This side of a cleanroom air shower's fan carries the motor and stands on two rubber mounts.

Datum: shaft axis at the motor's flange face, seen from the motor.
- Motor: IEC 71 B14, spigot 70 mm, four M6 on 85 mm, 6 kg, centre of mass about 100 mm behind the flange. Peak torque 4.1 N m, 1.2 million starts.
- Scroll wall, on the far side: 1.21 mm sheet, inner face at most 142 mm right, 132 below, 122 left and 112 above. Its outlet runs up between 72 and 142 right, and ends under a flange at 208.3.
- Mounts: M6 screws 80 mm left and 125 right, 40 toward the motor. Their seats lie 250.4 below the axis.
- Room: 132 mm left (117 beside the prefilter, from 100 below), 162 right, 216 above.

Fan and outlet seal put up to 200 N on these mounts. 600 a year.

One piece of 2.66 mm stainless 304, laser cut and bent once, closes the scroll, holds the motor and forms the foot.

The foot turns out under the motor. With its mounts 40 mm from the plate, the motor's centre of mass overhangs them by about 60 mm instead of 100. The foot is 246 mm long, so 200 N x 37 mm / (246 x 2.66² / 6 mm3) gives 26 MPa beside the bend. Its 7 mm holes leave the M6 screws some play.

A hole of 70.3 mm centres the motor's spigot, and four of 6.6 mm on 85 mm take its screws. Round the scroll the plate stands at least 4.8 mm beyond the wall's outer face, which gives the weld a ledge. Lower down it narrows on the left to 18 mm past the mount, clear of the prefilter. A neck runs up beside the outlet to 208.3 mm, where the flange sits on it.

The part in FreeCAD (millimetres):

```python
"""Motor plate."""

import math

import FreeCAD as App
import Part
from FreeCAD import Vector

SKIN = 1.21
PLATE = 2.66
CLEAR = {2.5: 2.9, 3: 3.4, 4: 4.5, 5: 5.5, 6: 6.6}
BASE_H = 40
RAIL = 50
LOW_SEAM = 581
FAN_DECK_Z = LOW_SEAM - RAIL / 2
FAN_Z = 340
SCROLL_W = 160
SCROLL_STEP = 10
SCROLL_OUT = 142
SIDE_LAND, SIDE_CORNER, SIDE_WAIST, FAN_FOOT_RISE, FAN_TOE, MOUNT_HOLE = 6, 60, -100, 20, 18, 7  # the scroll's side plates
OUTLET_IN = 72
OUTLET_SET = 7
FAN_SAG = 2  # the mounts are drawn unloaded; the outlet settles by this under the fan's weight and the gasket's push
OUTLET_TOP = FAN_DECK_Z - OUTLET_SET + FAN_SAG - PLATE - FAN_Z
FAN_W = SCROLL_W + 2 * PLATE
PACKER_T = 6.35
BEARER_H = 22
MOUNT_H = 20
MOUNT_XS, MOUNT_YS = (-80, 125), (-40, FAN_W + 28)  # close to the side plates, whose feet are thin
BEARER_TOP = BASE_H + SKIN + BEARER_H
FAN_FOOT = BEARER_TOP + MOUNT_H + PACKER_T - FAN_Z
MOTOR_BOLTS = 85
MOTOR_SPIGOT = 70


def sheet_section(points, t):
    """The section of a bent sheet. The points are the sharp corners of one face, and the metal lies to their left."""
    points = [Vector(0, y, z) for y, z in points]
    ways = [(b - a).normalize() for a, b in zip(points, points[1:])]
    lefts = [Vector(0, -w.z, w.y) for w in ways]
    edges = []
    for face in (0, t):
        last = points[0] + lefts[0] * face
        for k, corner in enumerate(points[1:-1]):
            reach = 2 * t if ways[k].cross(ways[k + 1]).x > 0 else -t
            middle = (lefts[k] + lefts[k + 1]).normalize()
            centre = corner + middle * (reach / middle.dot(lefts[k]))
            arc = [centre + way * (face - reach) for way in (lefts[k], middle, lefts[k + 1])]
            edges.append(Part.LineSegment(last, arc[0]).toShape())
            edges.append(Part.Arc(*arc).toShape())
            last = arc[2]
        edges.append(Part.LineSegment(last, points[-1] + lefts[-1] * face).toShape())
    for k in (0, -1):
        edges.append(Part.LineSegment(points[k], points[k] + lefts[k] * t).toShape())
    return Part.Face(Part.Wire(Part.sortEdges(edges)[0]))


def fold(x, points, t, length):
    """A length of bent sheet, half of it to each side of x."""
    section = sheet_section(points, t)
    section.translate(Vector(x - length / 2, 0, 0))
    return section.extrude(Vector(length, 0, 0))


def holes(part, spots, axis, d, reach=5):
    """Round holes at the spots, as deep as the reach to each side of them."""
    return part.cut([Part.makeCylinder(d / 2, 2 * reach, spot - axis * reach, axis) for spot in spots])


def on_circle(radius, count, start=0):
    return [(radius * math.cos(a), radius * math.sin(a)) for a in (math.radians(start + 360 * k / count) for k in range(count))]


MOTOR_SCREWS = on_circle(MOTOR_BOLTS / 2, 4, 45)


def fan_plate(y, mount_y):
    """A side of the scroll from y to y + PLATE, run down to a foot over two rubber mounts."""
    left, right, neck = 2 * SCROLL_STEP - SCROLL_OUT - SIDE_LAND, SCROLL_OUT + SIDE_LAND, OUTLET_IN - SIDE_LAND
    top, heel, knee = SCROLL_OUT - 3 * SCROLL_STEP + SIDE_LAND, MOUNT_XS[0] - FAN_TOE, FAN_FOOT + FAN_FOOT_RISE
    nose = [(left + SIDE_CORNER, top), (left, top - SIDE_CORNER), (left, -SIDE_CORNER), (heel, SIDE_WAIST)]
    outline = [(heel, knee), (right, knee), (right, OUTLET_TOP), (neck, OUTLET_TOP), (neck, top), *nose, (heel, knee)]
    side = Part.Face(Part.makePolygon([Vector(x, y, z) for x, z in outline])).extrude(Vector(0, PLATE, 0))
    foot = [(y, knee), (y, FAN_FOOT), (mount_y + FAN_TOE, FAN_FOOT)] if mount_y > y else [(mount_y - FAN_TOE, FAN_FOOT), (y + PLATE, FAN_FOOT), (y + PLATE, knee)]
    part = side.fuse(fold((heel + right) / 2, foot, PLATE, right - heel)).removeSplitter()
    return holes(part, [Vector(x, mount_y, FAN_FOOT) for x in MOUNT_XS], Vector(0, 0, 1), MOUNT_HOLE)


plate = fan_plate(0, MOUNT_YS[0])
plate = holes(plate, [Vector(0, 0, 0)], Vector(0, 1, 0), MOTOR_SPIGOT + 0.3)  # IEC 71 B14
plate = holes(plate, [Vector(x, 0, z) for x, z in MOTOR_SCREWS], Vector(0, 1, 0), CLEAR[6])

result = plate
Part.show(result)
```
